One half of the case of a 20 mm stroke micro actuator. It carries the screw's thrust to a fixed pin, guides the rod and holds the drive. Datum: the screw's axis at the case's rear end; x forward, y sideways, z up. The other half meets it near y = 0.

- Bearing 9 mm diameter, x 1.05 to 3.55; only its outer ring, bore 7.8, may be touched.
- Turning with the screw: its tail and a lock nut 3.7 across corners, x -0.55 to 0.55; washer 4.5 in diameter, x 0.55 to 1.05; output gear 8.4, x 4.6 to 6.1; collar 3.4, x 6.1 to 6.7.
- M3 pin across the axis at x -3; M3 bracket bolt across at x 36.1, z -7.9.
- Rod 6 × 6. Its shoe is 8.8 wide, but below z 0.65 it reaches only y 3.15 on this side, where its wiper runs on the track. Its sole is at z -3.08, x 9.7 to 14.7 closed, with both ends chamfered 0.3. It may overrun the stroke by 0.5 each way, and the shoe's rear end is notched 0.45 deep above z 1.85 to clear the boss of the screw at x 8.1.
- Motor 12 wide, 10 high, 15 long from x 13.94, axis z -9.9.
- Gear plate 12.6 wide, 0.8 thick, from x 3.65; reacts 72 mN·m. Its round head, 7.77 in diameter, lies on the screw's axis, on a neck 4.4 wide.
- Sensor track 0.4 thick, x 6.5 to 33.1, z -3.1 to 0.45, with a tab down to z -5.9 from x 31.9; its face at y 4.1.
- Ribbon cable 6 × 0.15, y -5.4 to 0.6, leaves through the floor at the front end, x 33.9 to 36.5, and is sealed in with a bead.
- Three thread-forming screws 1.4 × 5.5 come through the other half at x 8.1, z 3.4; x 9.7, z -14.55; and x 34.8, z -5.3. Their heads seat at y -2.6, -5.4 and -5.5.
- Thrust 110 N both ways. Splashes; must reopen for repair.
- Room: y to 8.5, height 24.
- 20,000 a year.

Thrust, guiding and mounting all meet in this one piece, so it is moulded in PA6-GF30, stiff enough at 1 mm walls. Every pocket opens along y and has draft where it needs it, so the mould has no slides.

Two shoulders with a 7.8 mm bore hold the bearing by its outer ring. They stand 0.02 mm too close on each side, so the nylon nips the ring against end play. The eye for the pin grows straight from the wall behind the bearing, which keeps the thrust path short.

A 0.9 mm rail carries the shoe and runs 1.2 mm past its heel's furthest place. A fork on the side wall takes the gear plate's edge and its torque, and a cradle steadies the motor's far end. The seam steps to y -3 below the rod and has a groove for the other half's lip, against splashes. Three bosses have 1.2 mm pilot holes for thread-forming screws, so the case can be reopened once a knife has parted the ribbon's bead, which bonds both halves.

The part in CadQuery (millimetres):

```python
"""Back shell. x and y are the brief's; z = 0 is the case's underside, 16 below the screw's axis."""

import math
import cadquery as cq

LENGTH, WIDTH, HEIGHT = 36.5, 15, 21.5
LEDGE_Z, BARREL_W, SHOULDER_R = 12.5, 11, 5
AXIS_Z = HEIGHT - BARREL_W / 2
BOX_ROUND, BARREL_ROUND, LEDGE_ROUND = 0.6, 1, 0.7
DRAFT, SHUT_OFF = 1, 3  # SHUT_OFF: degrees, where the mould's halves shut on each other
FRONT, BACK = -1, 1
SEAM_Y, SEAM_STEP = -3, (11.6, 11.8)  # under the rod the seam steps toward the front
EYE_X, EYE_R, EYE_W, EYE_ROUND = -3, 2.75, 6, 0.4
PIN_HOLE, EYE_HOLE = 3, 3.1  # for M3 bolts: the open bracket groove; the moulded eye
GROOVE_AT = (36.1, 8.1)
BARREL_SCREW = (8.1, 19.4, -2.6)
FLOOR_SCREW = (9.7, 1.45, -5.4)
CORNER_SCREW = (34.8, 10.7, -BARREL_W / 2)
CASE_SCREWS = (BARREL_SCREW, FLOOR_SCREW, CORNER_SCREW)
SCREW_L = 5.5
PILOT_D, PILOT_SPARE = 1.2, 0.5
WALL, FLOOR, RIB, INNER_ROUND = 1, 0.9, 1, 0.4
FLOOR_BOSS_R, BOSS_R = {FRONT: 1.6, BACK: 1.4}, 1.4
LIP_W, LIP_H, LIP_PLAY = 0.45, 0.6, 0.05
ROOM_Y, ROOM_Z, BORE_Y = WIDTH / 2 - WALL, LEDGE_Z - WALL, BARREL_W / 2 - WALL
HOUSING_Z = 11.9  # underside of the bearing's housing
STOP_Z = 16.8  # underside of the rear stop; at the back the wiper passes under it
RAIL_Y, RAIL_Z, RAIL_T = 2.1, 12.9, 0.9  # the slider runs on two rails
FORK_Z, FORK_H, FORK_DEPTH, FORK_PRONG = 6, 1.2, 1, 0.8  # a fork on each side wall takes the rear plate's edge
CRADLE_X, CRADLE_Y = 25, 3.8
SLIDE_PLAY, SEAT_PLAY, PILOT_PLAY, NIP = 0.1, 0.05, 0.015, 0.02  # on each side; NIP: nylon drawn into what it holds without play
FUNNEL = 0.3
STROKE = 20
OVERTRAVEL = 0.5
ROD_W = 6
ROD_H = 6
ROD_SIDE_H = 5
ROD_ROUND = 0.8
SLIDER_X, SLIDER_L = 9.7, 5
REAR_STOP, FRONT_STOP = SLIDER_X - OVERTRAVEL, SLIDER_X + SLIDER_L + STROKE + OVERTRAVEL
BEARING_X = 1.05
BEARING_D = 9
BEARING_W = 2.5
OUTER_RING_BORE = 7.8
PLATE_T, GEAR_CLEAR, OUT_GEAR_W = 0.8, 0.15, 1.5
REAR_PLATE_X = BEARING_X + BEARING_W + 0.1
SHOULDER_X = REAR_PLATE_X + PLATE_T + GEAR_CLEAR + OUT_GEAR_W
WASHER_D = 4.5
WASHER_T = 0.5
LOCK_ROOM_D, LOCK_ROOM_X, BULKHEAD_HOLE = 4.1, -0.7, 3.8
OUT_MODULE = 0.3
OUT_GEAR_TEETH = 26
MOTOR_Z = 6.1
MOTOR_AT = (0, MOTOR_Z)
PLATE_W = 12.6
NECK_W = 4.4
MOTOR_D = 12
TAB_X = 32.5
TAB_W = 1.2
TAB_Z = 10.1
WIRE_TOP = 12.2
SOLDER_R, SOLDER_H = 0.35, 0.3  # room for each wire's joint behind the tab
RAIL_END = TAB_X - TAB_W / 2 - 0.2  # the back rail ends at the track's tab, 1.2 beyond the furthest place of the slider's heel
RIBBON_W = 6
RIBBON_Y = -2.4
SLOT_X, SLOT_PLAY, CHANNEL_H = 33.9, 0.25, 0.35


def across(y):
    """The side view at y: a sketch's x and y are the product's x and z."""
    return cq.Workplane("XZ", origin=(0, y, 0))


def block(x0, x1, y0, y1, z0, z1):
    """A box between these limits."""
    return cq.Workplane("XY").box(x1 - x0, y1 - y0, z1 - z0, centered=False).translate((x0, y0, z0))


def patch(x0, x1, z0, z1):
    """A rectangle between these limits."""
    return across(0).moveTo((x0 + x1) / 2, (z0 + z1) / 2).rect(x1 - x0, z1 - z0)


def notch(at, r, way):
    """A round-bottomed notch that opens along way."""
    return across(0).moveTo(at[0] + 2 * way[0], at[1] + 2 * way[1]).slot2D(4 + 2 * r, 2 * r, 90 * abs(way[1]))


def drafted(outline, y0, y1, draft=DRAFT):
    """A side-view outline at y0, carried to y1. It narrows on the way, or widens if the draft is negative."""
    wire = outline.val()
    if draft < 0:
        wire = wire.offset2D(abs(y1 - y0) * math.tan(math.radians(-draft)), "intersection")[0]
        y0, y1 = y1, y0
    face = cq.Face.makeFromWires(wire.translate(cq.Vector(0, y0, 0)))
    return cq.Workplane(obj=cq.Solid.extrudeLinear(face, cq.Vector(0, y1 - y0, 0), abs(draft)))


def drafted_pin(at, d, y0, y1, draft=DRAFT):
    """A round pin, d across at y0, that widens toward y1."""
    length = y1 - y0
    end_r = d / 2 + length * math.tan(math.radians(draft))
    return cq.Workplane(
        obj=cq.Solid.makeCone(d / 2, end_r, length, cq.Vector(at[0], y0, at[1]), cq.Vector(0, 1, 0))
    )


def barrel_body(inset, low):
    """The barrel from z = low up."""
    return (
        block(0, LENGTH, inset - BARREL_W / 2, BARREL_W / 2 - inset, low, HEIGHT - inset)
        .edges("|X and >Z")
        .fillet(SHOULDER_R - inset)
    )


def rod_body(x, length, play=0):
    """Flat sides, arched top and bottom."""
    w, h, side = ROD_W / 2 + play, ROD_H / 2 + play, ROD_SIDE_H / 2 + play
    return (
        cq.Workplane("YZ", origin=(x, 0, AXIS_Z))
        .moveTo(w, side)
        .threePointArc((0, h), (-w, side))
        .lineTo(-w, -side)
        .threePointArc((0, -h), (w, -side))
        .close()
        .extrude(length)
        .edges("|X")
        .fillet(ROD_ROUND + play)
    )


def seam_side():
    """All that lies on the back shell's side of the stepped seam."""
    far = 2 * LENGTH
    return (
        cq.Workplane("YZ")
        .polyline([(SEAM_Y, -far), (SEAM_Y, SEAM_STEP[0]), (0, SEAM_STEP[1]), (0, far), (far, far), (far, -far)])
        .close()
        .extrude(far, both=True)
    )


def skin():
    """The outer body of the shell, solid."""
    box = drafted(patch(0, LENGTH, 0, LEDGE_Z), SEAM_Y, WIDTH / 2).edges("not <Y").fillet(BOX_ROUND)
    barrel = (
        barrel_body(0, MOTOR_Z)
        .intersect(block(0, LENGTH, 0, WIDTH, 0, 2 * HEIGHT))
        .intersect(drafted(patch(0, LENGTH, 0, 2 * HEIGHT), SEAM_Y, WIDTH))
    )
    for x, r in ((0, BOX_ROUND), (LENGTH, BARREL_ROUND)):
        end = cq.selectors.BoxSelector((x - 0.2, 0.1, MOTOR_Z + 1), (x + 0.2, WIDTH, HEIGHT + 1))
        barrel = barrel.edges(end).fillet(r)
    eye = drafted(notch((EYE_X, AXIS_Z), EYE_R, (1, 0)), 0, EYE_W / 2).faces(">Y").edges().fillet(EYE_ROUND)
    return (
        box.union(barrel)
        .edges()
        .filter(
            lambda e: e.Length() > LENGTH / 2
            and abs(e.Center().y - BARREL_W / 2) < 0.01
            and e.Center().z < LEDGE_Z
        )
        .fillet(LEDGE_ROUND)
        .union(eye)
        .cut(drafted_pin(GROOVE_AT, PIN_HOLE, SEAM_Y - 0.1, WIDTH))
        .intersect(seam_side())
    )


def funnel(x0, x1, y, z):
    """Plan of the lead-in to a slot from x0 to x1 that opens at y."""
    return (
        cq.Workplane("XY", origin=(0, 0, z))
        .polyline([(x0 - FUNNEL, y), (x1 + FUNNEL, y), (x1, y + 2 * FUNNEL), (x0, y + 2 * FUNNEL)])
        .close()
    )


def groove_wall():
    """Behind the bracket groove; it also takes the corner screw."""
    x0, x1 = CORNER_SCREW[0] - BOSS_R - 0.1, LENGTH + WALL
    z0, z1 = GROOVE_AT[1] - PIN_HOLE / 2 - FLOOR, RAIL_Z - 0.35
    r = PIN_HOLE / 2 + FLOOR - 0.2
    mid = r * (1 - math.sqrt(0.5))
    return (
        across(0)
        .moveTo(x0 + r, z0)
        .lineTo(x1, z0)
        .lineTo(x1, z1)
        .lineTo(x0, z1)
        .lineTo(x0, z0 + r)
        .threePointArc((x0 + mid, z0 + mid), (x0 + r, z0))
        .close()
    )


def room():
    """The hollow of the shell, less its housings, bosses, rails and ribs."""
    blocks = (
        patch(0, REAR_PLATE_X + PLATE_T, HOUSING_Z, HEIGHT),  # the bearing's housing
        patch(REAR_STOP - RIB, REAR_STOP, STOP_Z, HEIGHT),  # rear stop
        patch(FRONT_STOP, LENGTH, CORNER_SCREW[1], HEIGHT),  # front stop
        notch(BARREL_SCREW, BOSS_R, (0, 1)),
        groove_wall(),
    )
    box = drafted(patch(WALL, LENGTH - WALL, FLOOR, ROOM_Z), SEAM_Y, ROOM_Y).edges(">Y").fillet(INNER_ROUND)
    hollow = (
        barrel_body(WALL, MOTOR_Z)
        .intersect(drafted(patch(WALL, LENGTH - WALL, FLOOR, HEIGHT), SEAM_Y, WIDTH / 2))
        .union(box)
        # a relief for the solder joints behind the track's tab
        .union(drafted(patch(RAIL_END, CORNER_SCREW[0], TAB_Z, WIRE_TOP + SOLDER_R), BORE_Y, BORE_Y + SOLDER_H))
    )
    for outline in blocks:
        hollow = hollow.cut(drafted(outline, SEAM_Y, WIDTH / 2, -DRAFT))
    hollow = hollow.cut(drafted(notch(FLOOR_SCREW, FLOOR_BOSS_R[BACK], (0, -1)), SEAM_Y, WIDTH / 2, -DRAFT / 2))
    hollow = hollow.cut(drafted(patch(REAR_STOP - RIB / 2, RAIL_END, RAIL_Z - RAIL_T, RAIL_Z), BORE_Y, RAIL_Y))

    # the cradle round the motor's far end
    motor = cq.Workplane("YZ", origin=(CRADLE_X, 0, 0)).moveTo(*MOTOR_AT).circle(MOTOR_D / 2 + SEAT_PLAY).extrude(RIB)
    cradle = block(CRADLE_X, CRADLE_X + RIB, CRADLE_Y, ROOM_Y, 0, ROOM_Z).cut(motor)

    # the fork, which takes the gearbox's torque
    edge, tip = PLATE_W / 2 - NIP, PLATE_W / 2 - FORK_DEPTH
    rear, front = REAR_PLATE_X - PILOT_PLAY, REAR_PLATE_X + PLATE_T + PILOT_PLAY
    fork = (
        block(rear - FORK_PRONG, front + FORK_PRONG, tip, ROOM_Y, FORK_Z, FORK_Z + FORK_H)
        .cut(block(rear, front, tip, edge, FORK_Z, FORK_Z + FORK_H))
        .cut(funnel(rear, front, tip, FORK_Z).extrude(FORK_H))
    )
    return hollow.cut(cradle).cut(fork)


def ribbon_way():
    """Side view of the slot in the floor and of the channel under the end wall."""
    return (
        across(0)
        .polyline(
            [
                (SLOT_X, 0),
                (SLOT_X, FLOOR + 0.3),
                (LENGTH - WALL - 0.1, FLOOR + 0.3),
                (LENGTH - WALL - 0.1, FLOOR),
                (LENGTH - WALL + 0.4, CHANNEL_H),
                (LENGTH, CHANNEL_H),
                (LENGTH, 0),
            ]
        )
        .close()
    )


def ribbon_slot():
    """The shell's share of the ribbon's way. Its two edges on the outside lean by the shut-off angle"""
    y0, y1 = RIBBON_Y + RIBBON_W / 2 + SLOT_PLAY, SEAM_Y - 0.1
    slot = drafted(ribbon_way(), y0, y1, -DRAFT)
    for edge in (patch(SLOT_X, SLOT_X + WALL, 0, FLOOR + 0.3), patch(SLOT_X, LENGTH, 0, CHANNEL_H)):
        slot = slot.union(drafted(edge, y0, y1, -SHUT_OFF))
    return slot


def lips(play):
    """Room for the front shell's lips, which lap the seam from inside."""
    boss_x, inner = FLOOR_SCREW[0], LENGTH - WALL
    runs = (
        (REAR_STOP + 1, FRONT_STOP - 0.5, HEIGHT - WALL, HEIGHT - WALL + LIP_W, 0),
        (WALL - LIP_W, WALL, FLOOR - LIP_W, ROOM_Z - 0.5, SEAM_Y),
        (WALL - LIP_W, boss_x - FLOOR_BOSS_R[FRONT], FLOOR - LIP_W, FLOOR, SEAM_Y),
        (boss_x + FLOOR_BOSS_R[FRONT], SLOT_X - 0.8, FLOOR - LIP_W, FLOOR, SEAM_Y),
        (inner, inner + LIP_W, FLOOR + 0.8, GROOVE_AT[1] - PIN_HOLE, SEAM_Y),
    )
    lip = cq.Workplane("XY")
    for x0, x1, z0, z1, y in runs:
        lip = lip.add(block(x0 - 3 * play, x1 + 3 * play, y, y + LIP_H + 3 * play, z0 - play, z1 + play))
    return lip.combine()


def bearing_room():
    """The rooms round the screw's axis: lock nut, washer, bearing, the rear plate's head, output gear and screw."""
    rear, front = BEARING_X + NIP, BEARING_X + BEARING_W - NIP  # the shoulders that take the thrust touch the outer ring only
    steps = (
        (LOCK_ROOM_D, BEARING_X - WASHER_T - SLIDE_PLAY),
        (WASHER_D + 2 * SLIDE_PLAY, BEARING_X - GEAR_CLEAR),
        (OUTER_RING_BORE, rear),
        (BEARING_D + 2 * PILOT_PLAY, front),
        (OUTER_RING_BORE, REAR_PLATE_X + PLATE_T),
        (tip_d(OUT_MODULE, OUT_GEAR_TEETH) + 2 * GEAR_CLEAR, SHOULDER_X + GEAR_CLEAR),
        (BULKHEAD_HOLE, SLIDER_X),
    )
    profile = [(LOCK_ROOM_X, 0)]
    for d, x in steps:
        profile += [(profile[-1][0], d / 2), (x, d / 2)]
    profile.append((SLIDER_X, 0))
    return (
        cq.Workplane("XZ", origin=(0, 0, AXIS_Z))
        .polyline(profile)
        .close()
        .revolve(360, (0, 0, 0), (1, 0, 0))
    )


def tip_d(module, teeth, shift=0):
    return module * (teeth + 2 + 2 * shift)


half = (
    skin()
    .cut(room())
    .cut(bearing_room())
    # the housing is open below for the rear plate's neck
    .cut(block(BEARING_X + GEAR_CLEAR, SHOULDER_X, -NECK_W / 2 - 0.2, NECK_W / 2 + 0.2, ROOM_Z, AXIS_Z))
    # leads the bearing in between its shoulders
    .cut(
        funnel(BEARING_X + NIP, BEARING_X + BEARING_W - NIP, -FUNNEL / 2, AXIS_Z + BEARING_D / 2).extrude(-RIB)
    )
    # the rod's mouth
    .cut(rod_body(FRONT_STOP - 0.5, LENGTH - FRONT_STOP + 1, SLIDE_PLAY))
    .cut(across(0).moveTo(EYE_X, AXIS_Z).circle(EYE_HOLE / 2).extrude(EYE_W, both=True))
    .cut(ribbon_slot())
    .cut(lips(LIP_PLAY))
    # this boss rises over the seam's step and locates the front shell
    .union(drafted_pin(CORNER_SCREW, 2 * BOSS_R, SEAM_Y, 0.1, DRAFT / 2))
)
for x, z, y in CASE_SCREWS:
    half = half.cut(across(y).moveTo(x, z).circle(PILOT_D / 2).extrude(-SCREW_L - PILOT_SPARE))

result = half
```
